- Two of these join a 225 kg counterweight case to the side plates of a rotating boom, one on each side.
- Datum: the case's front face, with distances toward the axis of rotation; heights from the boom's top.
- Case: steel, with the underside of its top plate 42 mm above the boom's top. Its centre of mass lies 103 mm behind the front face and 402 mm below the boom's top. Its front corners are bent to an outer radius of 10.8 mm, and the tongues stand flush with its sides.
- Side plate: M12 clearance holes at 190 and 80 mm, each 50 and 100 mm down, and at 35 mm, 295 and 350 mm down. Below the boom's 145 mm depth it narrows to a leg 66 mm wide. The two side plates stand 3 mm further apart than the tongues' outer faces, and a shim pack fills the gap on one side.
- The screws are driven from outside the side plates, some 3 m above the floor, while the case hangs from a hoist. The bay between the plates is open below, so a spanner reaches the inside too.
- Load per side at 50 rpm: 3.7 kN outward and 1.1 kN of weight.
- 60 pieces a year.

Nuts could be held from the inside, but that means twelve loose nuts overhead while the case hangs from a hoist, so the threads are in the tongue itself. That sets the thickness: 12.7 mm S235 gives an M12 screw a little over one diameter of thread. The piece is laser-cut, tapped, welded to the case and coated with it.

Its outline follows the side plate. An upper arm reaches 220 mm forward for four screws, 30 mm from their end edge. A leg 65 mm wide runs down to 375 mm for the other two. The upper edge slopes up to meet the case's top plate, so the weld on the front face is 417 mm long. Only 2 mm of the tongue's thickness meets the flat of that face; the rest stands before the case's rounded corner. The weld fills this groove flush from outside, and a fillet closes the joint inside.

Outward pull and weight turn the case in opposite senses about the screws. At speed 3.7 kN x 0.245 m less 1.1 kN x 0.205 m leaves about 0.68 kN m. The lowest screw then takes under 2 kN, which friction in a tightened M12 joint holds. The inner corner has a 40 mm radius, so the leg joins the arm without a notch.

The part in build123d (millimetres):

```python
"""Weight tongue. x runs outward from the boom's axis of rotation, with the case's front face at 1090; y is the height from the boom's top."""

from build123d import *

T13 = 12.7
BOOM_TOP = 3160
BEAM_H = 120
WEIGHT_Y = 1090
WEIGHT_TOP = 3215
WEIGHT_BOLTS = [(900, -50), (900, -100), (1010, -50), (1010, -100), (1055, -295), (1055, -350)]  # x from the axis of rotation, and y from the boom's top


def outline(*corners, mode=Mode.ADD):
    """A polygon in the open sketch; a corner (x, y, r) is rounded."""
    face = Face(Wire.make_polygon([c[:2] for c in corners]))
    for x, y, r in (c for c in corners if len(c) == 3):
        face = face.fillet_2d(r, [face.vertices().sort_by_distance((x, y, 0))[0]])
    add(face, mode=mode)


def discs(d, *centres, mode=Mode.ADD):
    with Locations(*centres):
        Circle(d / 2, mode=mode)


def holes(d, *centres):
    discs(d, *centres, mode=Mode.SUBTRACT)


with BuildPart() as tongue:
    with BuildSketch():
        outline((WEIGHT_Y, WEIGHT_TOP - BOOM_TOP - T13), (870, 0, 10), (870, -BEAM_H - 5, 10), (1025, -165, 40), (1025, -375, 20), (WEIGHT_Y, -375))
        holes(12, *WEIGHT_BOLTS)
    extrude(amount=T13)

result = tongue.part
```
